The front lens of a brass telescope needs a mount that also takes the dust cap. The datum is the barrel's front end face.

- Barrel: M40 x 0.5 outside thread on its last 4.8 mm, 38 mm bore.
- Lens: 36 mm across, 8 mm thick, both faces convex: front radius 80.6 mm, rear 271.7 mm. Its rear face must rest 1 mm ahead of the datum.
- A threaded ring, M37 x 0.5 and 2.6 mm long, holds the lens from the front.
- Light: at least 33 mm clear.
- Cap: 41 mm bore. Three felt pads, 1.5 mm thick, line it from 0.3 to 4.3 mm inside the mouth and grip best when squeezed by a fifth. A stud at its centre reaches back to 4.7 mm from the mouth.
- The cap pulls off with about 10 N, and its stud must not touch the glass.
- Polished brass look, dry use, 600 a year.

Thread, lens seat and cap seat must share one axis, so this is a turned part, in C360 brass.

The rear is a 42 mm band with the barrel's thread and a relief groove inside. A 1 mm shoulder separates barrel and lens and opens to 34 mm, which leaves 1 mm of the lens's rim on the seat. The lens bore is 36.1 mm, so the glass goes in without force.

For the cap, a fifth off 1.5 mm leaves 1.2 mm of felt; 41 − 2 x 1.2 gives a nose of 38.6 mm. It is 5 mm long, enough for the pads and a 0.5 mm lead-in. The M37 thread inside leaves 0.8 mm of wall.

The lens's crown ends 3 mm ahead of the band. The cap's stud stops at 4.7 mm, so 1.7 mm remains between them, and the nose's rim protects the glass when the cap is off.

The model, in CadQuery:

```python
"""Objective cell.

Z points forward from the cell's rear face, 4.5 mm behind the barrel's front end face.
BARREL_END and CELL_X are both measured from a point further back on the telescope.
"""

import cadquery as cq

FINE = 0.5  # pitch of the threads on tubes
RELIEF = {FINE: 1.3, 0.4: 0.9}  # width of a thread's relief groove, by pitch
PLAY = 0.1  # added to the lens bore's diameter and to the relief groove's radius
BARREL_D = 40
BARREL_END = 92.5
CELL_D, CELL_X, CELL_BAND, CELL_L, CELL_SEAM = 42, 88, 10, 15, 0.6
CELL_THREAD_L = BARREL_END - CELL_X
NOSE_D, APERTURE, LENS_SEAT, CELL_TAP = 38.6, 34, 5.5, 4.6
OBJECTIVE_D = 36  # cemented doublet, f 150
RETAINER_THREAD_D = 37
RUN_OUT = 0.6


def rod(d, z0, z1):
    return cq.Workplane("XY", origin=(0, 0, z0)).circle(d / 2).extrude(z1 - z0)


cell = (
    rod(CELL_D, 0, CELL_BAND)
    .faces(">Z").edges().chamfer(CELL_SEAM)
    .union(rod(NOSE_D, CELL_BAND, CELL_L))
    .faces(">Z").edges().chamfer(0.5)
    .cut(rod(APERTURE, 0, CELL_L))
    .cut(rod(BARREL_D, 0, CELL_THREAD_L))
    .cut(rod(BARREL_D + 2 * PLAY, CELL_THREAD_L - RELIEF[FINE], CELL_THREAD_L))
    .cut(rod(OBJECTIVE_D + PLAY, LENS_SEAT, CELL_L))
    .cut(rod(RETAINER_THREAD_D, CELL_L - CELL_TAP - RUN_OUT, CELL_L))
)

result = cell
```
